A governor's lever must move a carburetor's throttle lever through this link. Both levers are 1.5 mm thick at the end, lie in one plane, and have a 1.8 mm eye; with the throttle open the eyes are 175.1 mm apart. The governor's eye swings 11.4° on a 98 mm radius, the throttle's 76° on 16 mm, and the link pushes or pulls with up to 6 N. The governor's lever slips onto its upright shaft from above and is clamped there only once the link is in. The link must go in by hand without tools, turn freely and not shake out beside a running engine. We need 50,000 a year.

Wire of 1.6 mm turns freely in the 1.8 mm eyes, and bending alone can make both ends, so the link is one piece of zinc-plated S235 wire.

Each end steps down 6.5 mm through its eye and then runs 7 mm outward under the lever. A tail passes its eye only while the link stands upright on the lever, so the second end can't go in with both levers in place. The fitter therefore hooks the link into the governor's lever off its shaft, threads the other tail through the throttle's eye from above, swings the link flat and slips the governor's lever onto its shaft; the tails then hold the link without a clip. There is 1.7 mm of air above and below each lever, so nothing rubs. All bends have a 3 mm centre-line radius.

The long span could buckle when it pushes. For 1.6 mm wire over 175 mm the limit is π² × 206,000 × 0.322 / 175.1² = 21 N, over three times the load. The 6 N also acts about 3 mm off the wire's line, which bends it with roughly 50 MPa.

The model, in OpenSCAD:

```openscad
// Throttle link.

$fn = 96;

CYLINDER_X = -68;
CRANK_Y = -25;
TILT = 25;
DECK = 145;
GOVERNOR_X = -6;
GOVERNOR_ARM = 98;
THROTTLE_ARM = 16;
THROTTLE_TURN = 76;
VALVE_Y = 8;
PORT_Z = 26;
PORT_X = 52;
INSULATOR = 46;

function polar(r, angle) = r * [cos(angle), sin(angle)];

// places in plan, [x, y]
HEAD = DECK + 1;  // along the tilted barrel
PORT = [CYLINDER_X, CRANK_Y + (HEAD + PORT_Z) * cos(TILT) + VALVE_Y * sin(TILT)];
LINK_BEND = 3;
LINK = 1.6;
CARB = PORT - [PORT_X + INSULATOR + 2, 0];
THROTTLE_AT = CARB - [12, 0];
ARM_PIN = [CYLINDER_X - GOVERNOR_ARM, CRANK_Y + GOVERNOR_X];
THROTTLE_PIN = THROTTLE_AT + polar(THROTTLE_ARM, THROTTLE_TURN / 2);
LINK_LENGTH = norm(THROTTLE_PIN - ARM_PIN);
r = LINK_BEND;
d = LINK;

// Stations [x, z, heading] round a bend centred at [x, z].
function bend(at, from, to) =
    let (side = sign(to - from), steps = $fn / 4)
    [for (i = [0 : steps])
        let (a = from + (to - from) * i / steps)
        [at.x + side * r * sin(a), at.y - side * r * cos(a), a]];

path = concat(
    [[-7, -4, 0]],
    bend([-r, -4 + r], 0, 90),
    bend([r, 2.5 - r], 90, 0),
    bend([LINK_LENGTH - r, 2.5 - r], 0, -90),
    bend([LINK_LENGTH + r, -4 + r], -90, 0),
    [[LINK_LENGTH + 7, -4, 0]]
);

// A round wire of diameter d along stations in the XZ plane.
module wire(path, d) {
    n = $fn;
    last = len(path) - 1;
    points = [
        for (p = path, j = [0 : n - 1])
            let (t = 360 * j / n, u = d / 2 * cos(t), v = d / 2 * sin(t))
            [p[0] - v * sin(p[2]), u, p[1] + v * cos(p[2])]
    ];
    sides = [
        for (i = [0 : last - 1], j = [0 : n - 1])
            let (k = (j + 1) % n)
            [i * n + k, i * n + j, (i + 1) * n + j, (i + 1) * n + k]
    ];
    ends = [
        [for (j = [0 : n - 1]) j],
        [for (j = [n - 1 : -1 : 0]) last * n + j]
    ];
    polyhedron(points = points, faces = concat(sides, ends), convexity = 4);
}

wire(path, d);
```
